The root of a robot's thumb has springs and a cord slot on its back. A cover must hide them and swing with the thumb. Datum: z along the palm's edge, x away from the palm, y toward the gripping side.

- It rides on the thumb's base, which swings by 82° about an axis through (-4, 1, 19.8) along (-0.31, 0.42, 0.85).
- Fastening: one M2.5 thread, 4 mm deep, its face at (10.4, -6.9, 16.5), axis (0.77, -0.42, -0.48).
- Beside it, 11 mm off and parallel, is a 3.2 mm hole, 4.3 mm deep, with its mouth at (11.8, -5.4, 28.6).
- The thumb's next hinge, at (14.7, 7, 35), and the gripping side stay free.
- The palm's side stays open for the swing.
- Load: knocks only. Visible. 40 a year.

With one screw alone a knock could turn the cover, so the second hole gets a peg. It is 3 mm thick and 4 mm long, parallel to the screw, so both go in with one straight push. At 11 mm from the screw it holds the angle. Its 0.2 mm of play takes up only part of the spread of sintered nylon, which can be 0.3 mm either way, so each peg is tried in its hole and scraped where it binds.

The shell is sintered in PA12, standing, as a mould for 40 pieces a year wouldn't pay. Its wall is 2.2 mm measured level, and thins to about 1.3 mm square to the skin where that slopes to the upper end, which can still be sintered and is enough for knocks. It is about 56 mm long and tapers to both ends, widest where it passes the thumb's hinge.

A curved cut opens the side toward the palm, and a stepped rim leaves the gripping side free.

The screw's boss stands on the base. Its head sits 1 mm below the skin's datum point in a 5.1 mm recess and clamps 2.2 mm of nylon. The screw's 2.7 mm hole can come out of the sintering at 2.4 mm, too tight for M2.5, so a 2.7 mm drill is run through it. An M2.5 × 6 screw then has 3.8 mm in the thread.

The model, in CadQuery:

```python
"""Thumb cover."""

import math
import cadquery as cq

LEAD_IN = 0.4  # chamfer on seats and shaft ends
FAR = 20  # a cutter's reach past a digit
BUTTON = {2.5: (4.7, 1.4), 3: (5.7, 1.65), 5: (9.5, 2.75)}  # ISO 7380 heads: across, high
THUMB_COVER_ROWS = [(-3.2, 2, 4.8, -10, -7), (-1.5, 0, 6.8, -11.3, -3.5), (9, -4, 10.6, -13.5, 6), (17, -7, 15.3, -14, 10), (26, -10, 21.2, -14, 9), (35, -9, 22, -13.5, 2.5), (41, -7, 17.8, -13, 0.5), (46, -4, 11.4, -12.3, -1), (53, 0.5, 3.6, -10, -6)]
THUMB_COVER_WALL = 2.2
THUMB_COVER_EDGE = [(2.5, -5), (1.7, 7), (2.5, 22), (4.4, 33.6), (3.6, 45), (2.6, 55)]  # toward the palm: x, z
THUMB_COVER_RIM = [(-5.5, -5), (-5.5, 7), (3, 12), (3, 20), (-5.5, 30), (-5.5, 55)]  # y, z
THUMB_SCREW_AT, THUMB_SCREW_WAY, THUMB_SCREW_SEATS = (12.9, -8.2, 15), (0.77, -0.42, -0.48), (1, 3.2)  # depth of the head's seat and of the boss
COVER_PEG_AT = (12, -5.5, 28.5)
COVER_PEG_D = 3
COVER_PEG_L = 4
COVER_PEG_PLAY = 0.2


def eased(rows, count):
    """Rows at even steps, on curves that pass through the given ones and never overshoot them."""
    steps = [math.hypot(b[0] - a[0], max(abs(v - u) for u, v in zip(a[1:], b[1:]))) for a, b in zip(rows, rows[1:])]
    rates = [[(v - u) / h for u, v in zip(a, b)] for a, b, h in zip(rows, rows[1:], steps)]
    slopes = [rates[0], *([2 * p * q / (p + q) if p * q > 0 else 0 for p, q in zip(a, b)] for a, b in zip(rates, rates[1:])), rates[-1]]
    out = []
    for i in range(count):
        s, k = i * sum(steps) / (count - 1), 0
        while k < len(steps) - 1 and s > steps[k]:
            s, k = s - steps[k], k + 1
        t, h = s / steps[k], steps[k]
        out.append([(1 + 2 * t) * (1 - t) ** 2 * a + t * (1 - t) ** 2 * h * p + t * t * (3 - 2 * t) * b + t * t * (t - 1) * h * q for a, b, p, q in zip(rows[k], rows[k + 1], slopes[k], slopes[k + 1])])
    return out


def oval(z, x0, x1, y0, y1, n=2.1):
    """A closed section at height z. n: 2 an ellipse, 3 full."""
    points = []
    for k in range(24):
        c, s = math.cos(math.radians(15 * k + 97.5)), math.sin(math.radians(15 * k + 97.5))
        r = (abs(c) ** n + abs(s) ** n) ** (-1 / n)
        points.append(cq.Vector((x0 + x1 + (x1 - x0) * r * c) / 2, (y0 + y1 + (y1 - y0) * r * s) / 2, z))
    return cq.Wire.assembleEdges([cq.Edge.makeSpline(points, periodic=True, parameters=list(range(25)))])


def skin(rows, wall=0, count=16):
    """A smooth solid through rows of ovals, or the room inside its wall."""
    sections = [oval(z, x0 + wall, x1 - wall, y0 + wall, y1 - wall) for z, x0, x1, y0, y1 in eased(rows, count)]
    return cq.Workplane(obj=cq.Solid.makeLoft(sections))


THUMB_SCREW = cq.Plane(THUMB_SCREW_AT, normal=THUMB_SCREW_WAY)
COVER_PEG = cq.Plane(COVER_PEG_AT, normal=THUMB_SCREW_WAY)

head, boss = THUMB_SCREW_SEATS

room = skin(THUMB_COVER_ROWS[1:-1], THUMB_COVER_WALL).intersect(
    cq.Workplane("XY", origin=(-FAR, 0, 0)).box(3 * FAR, 2 * FAR, 3 * FAR, centered=(False, True, False))
)
palm_side = (
    cq.Workplane("XZ")
    .spline(THUMB_COVER_EDGE)
    .lineTo(-FAR, THUMB_COVER_EDGE[-1][1])
    .lineTo(-FAR, THUMB_COVER_EDGE[0][1])
    .close()
    .extrude(FAR, both=True)
)
past_rim = (
    cq.Workplane("YZ")
    .polyline([(FAR, THUMB_COVER_RIM[0][1]), (FAR, THUMB_COVER_RIM[-1][1]), *THUMB_COVER_RIM[::-1]])
    .close()
    .extrude(3 * FAR / 2, both=True)
)
screw_boss = cq.Workplane(THUMB_SCREW).workplane(offset=-boss).circle(3.8).extrude(boss - head - 0.2)

# radius, z
peg = (
    cq.Workplane("XZ")
    .polyline([
        (0, -COVER_PEG_L),
        (COVER_PEG_D / 2 - LEAD_IN, -COVER_PEG_L),
        (COVER_PEG_D / 2, LEAD_IN - COVER_PEG_L),
        (COVER_PEG_D / 2, 0),
        (COVER_PEG_D / 2 + 1, 0),
        (COVER_PEG_D / 2 + 1, FAR / 2),
        (0, FAR / 2),
    ])
    .close()
    .revolve(360, (0, 0, 0), (0, 1, 0))
)
peg = cq.Workplane(obj=peg.val().moved(cq.Location(COVER_PEG))).intersect(
    skin(THUMB_COVER_ROWS[1:-1], THUMB_COVER_WALL / 2)
)

head_seat = cq.Workplane(THUMB_SCREW).workplane(offset=-head).circle((BUTTON[2.5][0] + 0.4) / 2).extrude(3)
screw_hole = cq.Workplane(THUMB_SCREW).circle((2.5 + COVER_PEG_PLAY) / 2).extrude(-boss)

result = (
    skin(THUMB_COVER_ROWS, count=22)
    .cut(room)
    .cut(palm_side)
    .cut(past_rim)
    .union(screw_boss)
    .union(peg)
    .cut(head_seat)
    .cut(screw_hole)
)
```
